Heat from an optical module, 19 W, arrives at a network card's air inlet in two flat heat pipes, and this piece spreads it into a fin stack hanging below. Taking y from the duct's middle and z from the board's top, with no module plugged: the pipes, 6.9 x 1.7 each, lie at y 2 and y 10 with undersides at 11.05; the fins, 26 long and 41.95 wide, end at 10.3. The duct is 43.4 wide with its ceiling at 13.5, and the whole group rises 0.3 with a module in and 0.75 at most. Two foam strips, 21 x 5 and 2 thick, must sit between this piece and the ceiling along its sides, squeezed to 1.7 when a module is in. Pipes and fins are soldered on; 50,000 are needed a year.

Everything here runs along the duct, so the piece is a plain length of extrusion: 6063, sawn to the fins' 26, tumbled, and nickelled so that solder wets it. No milling is needed.

It is 42.6 wide, which covers the fins and leaves 0.4 to each duct wall. Two grooves, 7.0 wide, take the pipes with 0.1 for solder; 0.75 of metal remains beneath them to spread the heat sideways. The middle rises to 12.75, flush with the pipes, so that at full lift it just reaches the ceiling.

The foam needs more height than that. Along both sides I step the section down to 11.5, over a width of 5. With a module in, the step stands at 11.8 and the foam has its 1.7. These side shelves are still 1.2 thick, enough to feed the outer fins.

The part in CadQuery (millimetres):

```python
"""Port sink base. z is from the board's top; the duct's middle lies at y = MID = 40.6, not at 0."""

import cadquery as cq

LOW = 12.7
HIGH = 68.5
MID = (LOW + HIGH) / 2
COVER_H = 14.4
ROOF = 0.9
COVER_R = 0.4
CEILING = COVER_H - ROOF
PORT_Y = 46.6
PORT_Z = 0.7
PORT_H = 9.8
CAGE_T = 0.25
CAGE_H = PORT_H + 2 * CAGE_T
PLUGGED_LIFT = 0.3
PIPE_W = 6.9
PIPE_T = 1.7
PIPE_Y = 4
PIPE_PLAY = 0.1
PIPE_Z = PORT_Z + CAGE_H + 0.05
PIPE_TOP = PIPE_Z + PIPE_T
PORT_BASE_X, PORT_BASE_W, PORT_BASE_Z = (142.5, 168.5), 42.6, 10.3
CUSHION, CUSHION_GAP = (21, 5, 2), 1.7  # foam strips under the ceiling, and their height with a module in
STEP_Z = CEILING - CUSHION_GAP - PLUGGED_LIFT


def span(xs, ys, radius=0):
    """A rectangle between two x and two y."""
    sketch = (
        cq.Sketch()
        .push([(sum(xs) / 2, sum(ys) / 2)])
        .rect(abs(xs[1] - xs[0]), abs(ys[1] - ys[0]))
        .reset()
    )
    if radius:
        sketch = sketch.vertices().fillet(radius).reset()
    return sketch


def about(middle, width):
    return middle - width / 2, middle + width / 2


def pipe_grooves(y, floor):
    return [span(about(y + s * PIPE_Y, PIPE_W + PIPE_PLAY), (floor, floor + 3 * PIPE_T), PIPE_T / 2 - 0.1) for s in (-1, 1)]


def port_base_part(*sketches):
    return (
        cq.Workplane("YZ", origin=(PORT_BASE_X[0], 0, 0))
        .placeSketch(*sketches)
        .extrude(PORT_BASE_X[1] - PORT_BASE_X[0])
    )


base = (
    port_base_part(span(about(MID, PORT_BASE_W), (PORT_BASE_Z, STEP_Z), COVER_R))
    .union(port_base_part(span(about(MID, PORT_BASE_W - 2 * CUSHION[1]), (PORT_BASE_Z, PIPE_TOP))))
    .cut(port_base_part(*pipe_grooves(PORT_Y, PIPE_Z)))
)

result = base
```
